We need the upturned end of a drone's right wing. It closes the wing beyond the last rib and may reach at most 270 mm past it.

At the joint the section is 203 mm long and has to run on smoothly from the wing's skins. Measuring forward from the trailing edge and up from the chord plane, two 4 mm pins stand 5 out of the rib, at 161 / 4.5 and 81 / 3.5. The rib also has a window from 98 to 144, 0 to 9 high, which opens into the wing's vented inside.

Air load is up to 25 N, acting about 100 out from the joint. The aircraft climbs thousands of metres, and works between -40 and 60 °C. It is also the first thing to touch a van door. Number a year: 150.

A doubly curved, closed shape at 150 a year is a case for printing, and ASA stands sun and heat. The tip prints upright on its flat root face, 246 tall, and rises 36 toward its end.

It is hollow, with 1.2 walls. The root wall is 3 thick; the two pins pass through it in 4.2 holes and set the tip in line while the glue cures. The load at the joint is only 25 N x 0.1 m = 2.5 N m. The hollow narrows like a roof and stops 42 short of the end, so it needs no support that couldn't be taken out. The thin trailing edge is solid.

A sealed hollow would be blown up by roughly 11 kPa for each 1,000 m of climb, which pulls the printed layers apart. A 3 mm hole in the root wall, 121 ahead of the trailing edge, lets it breathe through the rib's window.

CAD program (CadQuery, mm):

```python
"""Right wing tip. x runs outward from the wing's inner end, which puts the tip's root face at 1155.1; y runs forward, with the trailing edge at -206 there; z runs up from the chord plane."""

import math
import cadquery as cq

WING_TE = -206
TIP_WALL = 1.2
BLUNT = 0.8  # each skin's thickness at a trailing edge
WING = [(0, 86, WING_TE, 0), (230, 86, WING_TE, 0), (460, 84, WING_TE, 0), (650, 77, WING_TE, 0), (840, 63, WING_TE, 0), (1010, 37, WING_TE, 0),
        (1155, -3, WING_TE, 0), (1250, -48, -207, 5), (1330, -101, -210, 17), (1378, -143, -212, 29), (1401, -178, -212, 36)]
PANEL = 1155  # the formed skins end here, and the upturned tip is bonded on
WING_UP, WING_DOWN = 0.088, 0.035  # depth of the section above and below its chord, as shares of the chord
PLAY = 0.1  # on each side of a slot or a glued edge
PIN_D = 4  # ISO 2338 dowels
TIP_PINS = [(-45, 4.5), (-125, 3.5)]
TIP_VENT, TIP_VENT_D = (-85, 4.5), 3  # the hollow wing tip breathes into the wing, through the window in the tip rib


def fair(rows, at):
    """The row whose first value is at, on curves through the rows that never overshoot them."""
    rows = sorted(rows)
    k = min(max(sum(r[0] <= at for r in rows) - 1, 0), len(rows) - 2)
    rate = lambda i, c: (rows[i + 1][c] - rows[i][c]) / (rows[i + 1][0] - rows[i][0])

    def slope(i, c):
        p, q = rate(max(i - 1, 0), c), rate(min(i, len(rows) - 2), c)
        return 2 * p * q / (p + q) if p * q > 0 else 0

    h = rows[k + 1][0] - rows[k][0]
    t = (at - rows[k][0]) / h
    return [(1 + 2 * t) * (1 - t) ** 2 * rows[k][c] + t * (1 - t) ** 2 * h * slope(k, c) + t * t * (3 - 2 * t) * rows[k + 1][c] + t * t * (t - 1) * h * slope(k + 1, c) for c in range(1, len(rows[0]))]


def spaced(u):
    """0 to 1, in the finest steps at the leading edge, where a section turns fastest."""
    return (1 - math.cos(2.8 * u)) / (1 - math.cos(2.8))


def aerofoil(t):
    """The NACA four-digit thickness at the share t of the chord, 1 at its deepest."""
    t = min(max(t, 0), 1)
    return max(10 * (0.2969 * t**0.5 - 0.126 * t - 0.3516 * t**2 + 0.2843 * t**3 - 0.1036 * t**4), 0)


def wing_depth(t, side):
    """The cambered wing section above (1) or below (-1) its chord, as a share of the chord."""
    return aerofoil(t) * (WING_UP if side > 0 else WING_DOWN * (1 + (1 - min(max(t, 0), 1)) ** 8))


def wing_point(x, u, side):
    front, rear, rise = fair(WING, x)
    t = spaced(u)
    return cq.Vector(x, front + (rear - front) * t, rise + side * ((front - rear) * wing_depth(t, side) + BLUNT * t))


def skin_row(point, s, side, inward, count=24, skirt=2):
    """Points of the section s, inward from the outside of a skin. Skirt more points at each end run on past the rim."""

    def at(s, k):
        end = min(max(k, 0), count)
        rim = point(s, end / count, side)
        return rim + (rim - point(s, abs(end - 1) / count, side)) * abs(k - end) if k != end else rim

    return [at(s, k) - (at(s, k + 0.5) - at(s, k - 0.5)).cross(at(s + 0.001, k) - at(s - 0.001, k)).normalized() * (side * inward) for k in range(-skirt, count + skirt + 1)]


def squared(row, axis, value):
    """A row laid flat into the plane where x (0), y (1) or z (2) has that value."""
    return [cq.Vector(*(value if k == axis else v for k, v in enumerate(p.toTuple()))) for p in row]


def between(start, end, count):
    return [start + (end - start) * k / count for k in range(count + 1)]


def whole_section(point, x, inward=0.0, end=1.0):
    """The closed section of a wing or tail at x, inward from its outside, as far back as the share end of its points."""
    upper, lower = (squared(skin_row(lambda s, u, side: point(s, u * end, side), x + inward, side, inward, 14, 0), 0, x) for side in (1, -1))
    return upper[:0:-1] + [(upper[0] + lower[0]) * 0.5] + lower[1:]


def loft(rows):
    """A solid through closed sections, each a curve with a straight trailing edge."""
    wires = []
    for row in rows:
        curve = cq.Edge.makeSpline(row, parameters=list(range(len(row))))
        wires.append(cq.Wire.assembleEdges([curve, cq.Edge.makeLine(row[-1], row[0])]))
    return cq.Workplane(obj=cq.Solid.makeLoft(wires))


def make_right_wing_tip():
    root, end = PANEL + PLAY, WING[-1][0]
    ease = [math.sin(1.2 * s) / math.sin(1.2) for s in between(0, 1, 10)]
    hollow = [whole_section(wing_point, root + 3 + (end - root - 45) * s, TIP_WALL, 0.76) for s in ease]
    for k, share in ((-2, 0.65), (-1, 0.06)):  # the hollow closes like a roof
        hollow[k] = [(p + q) * 0.5 + (p - q) * (0.5 * share) for p, q in zip(hollow[k], hollow[k][::-1])]
    holes = (
        cq.Workplane("YZ", origin=(root, 0, 0))
        .pushPoints(TIP_PINS)
        .circle(PIN_D / 2 + PLAY)
        .pushPoints([TIP_VENT])
        .circle(TIP_VENT_D / 2)
        .extrude(3)
    )
    return loft([whole_section(wing_point, root + (end - root) * s) for s in ease]).cut(loft(hollow)).cut(holes)


result = make_right_wing_tip()
```
